This is the plate that a front caster bolts to, on a robot that carries 600 kg. Take the caster's swivel axis as datum.

The caster has a top plate 100 across by 85 lengthwise, 4 thick, with four M8 holes at 80 by 60; its screws come from below and are M8x12. Its wheel trails 35 from the axis and may point any way. Your underside is the caster's seat. A frame web, 5 thick, stands on your top face and runs lengthwise, its middle 24.5 inboard of the axis. A bulkhead's flat face stands 94 behind the axis. You are welded to both, and the frame is jigged and machined afterwards. The web's underside is 8 above the caster's seat. If the other front caster hangs over a hole, this one pushes up with 2.3 kN. Two per robot, 600 a year.

The 8 mm between caster and web sets the thickness, and it gives the M8 screws one diameter of thread. They are 12 long and pass a 4 mm plate, so they use all of it. Nuts on top would be awkward beside the web.

The worst case is the wheel pointing outboard, 57 mm from the web's face: 2300 × 57 / (138 × 8² / 6) = 89 MPa, even if the bulkhead gave no help. S235 is enough and welds easily to the frame.

The pad is 106 wide, 3 more than the caster's plate on each side. It runs back 94 to butt on the bulkhead and forward 44, just past the caster's plate. The two free front corners are rounded 12; the rear ones stay square for the weld.

It is laser-cut, and its four holes are drilled and tapped after welding, so that heat and spatter cannot spoil the threads.

The part in CadQuery (millimetres):

```python
"""Caster pad."""

import cadquery as cq

CASTER_SCREW = (40, 30)
CASTER_SWING, CASTER_PAD_T, CASTER_PAD_W = 94, 8, 106


def four(x, y):
    return [(-x, -y), (x, -y), (-x, y), (x, y)]


pad = (
    cq.Workplane("XY")
    .workplane(origin=(0, -CASTER_SWING, 0))
    .box(CASTER_PAD_W, CASTER_SWING + 44, CASTER_PAD_T, centered=(True, False, False))
    .edges("|Z and >Y")
    .fillet(12)
)
holes = (
    cq.Workplane("XY")
    .pushPoints(four(*CASTER_SCREW))
    .circle(8 / 2)
    .extrude(CASTER_PAD_T)
)

result = pad.cut(holes)
```
